Eight plastic tubes, each 2.5 mm across, pass through a sheet metal wall 1.9 mm thick in a liquid handling instrument, and the cut edge of their 20.5 mm hole must not chafe them. Behind the wall the underside of a beam runs 16 mm above the hole's axis; in front there is free room. The tubes carry solvents, hardly move once laid, and put no real load on the part, which has to come off again when the wall is opened. One goes into each of 40 instruments a year.

At 40 a year a mould is out of the question, and the shape is round, so the port is turned from acetal rod in one chucking. Acetal is smooth against the tubes and stands most organic solvents.

Eight 2.5 mm tubes bundle to about 8.3 mm. The 15 mm bore leaves room to thread them one after another. Both its mouths are rounded to 1 mm, since the tubes can chafe on sharp corners where they bend away. The rear end is 1.5 mm wide and keeps 0.5 mm of flat beside the radius; a boring tool reaches the far mouth through the bore.

Outside is an M20 × 1 thread for the 20.5 mm hole. It reaches 12 mm behind the collar, so about 10 mm stand behind the wall for a thin panel nut, 24 mm across flats. Its corners reach 13.9 mm from the axis and pass 2.1 mm below the beam; those of a common M20 nut, 30 mm across flats, would strike it. The fine thread leaves nearly 2 mm of wall. A relief 1.5 mm long lies under the collar; it ends inside the 1.9 mm sheet, so the nut meets full thread.

The collar is 26 mm in diameter and 3 mm thick, and covers the hole's edge by 2.7 mm all round.

The part in OpenSCAD (millimetres):

```openscad
// Tube port.

$fn = 96;

PORT_THREAD = 20;
PORT_BORE = 15;
RELIEF = 1.5;
MOUTH_R = 1;  // the tubes bend over both mouths of the bore

// (diameter, z) corners of the outside, from the bottom up
PORT_PROFILE = [
    [PORT_THREAD - 2, -12],
    [PORT_THREAD, -11],
    [PORT_THREAD, -RELIEF],
    [PORT_THREAD - 1.4, -RELIEF],
    [PORT_THREAD - 1.4, 0],
    [26, 0],
    [26, 2],
    [24, 3]
];

// Points of a quarter circle, counterclockwise from angle start.
function quarter(centre, r, start, steps = $fn / 4) =
    [for (i = [0 : steps])
        let (a = start + 90 * i / steps)
        centre + r * [cos(a), sin(a)]];

module port() {
    bottom = PORT_PROFILE[0][1];
    top = PORT_PROFILE[len(PORT_PROFILE) - 1][1];
    mouth_x = PORT_BORE / 2 + MOUTH_R;

    rotate_extrude()
        polygon(concat(
            quarter([mouth_x, bottom + MOUTH_R], MOUTH_R, 180),
            [for (c = PORT_PROFILE) [c[0] / 2, c[1]]],
            quarter([mouth_x, top - MOUTH_R], MOUTH_R, 90)
        ));
}

port();
```
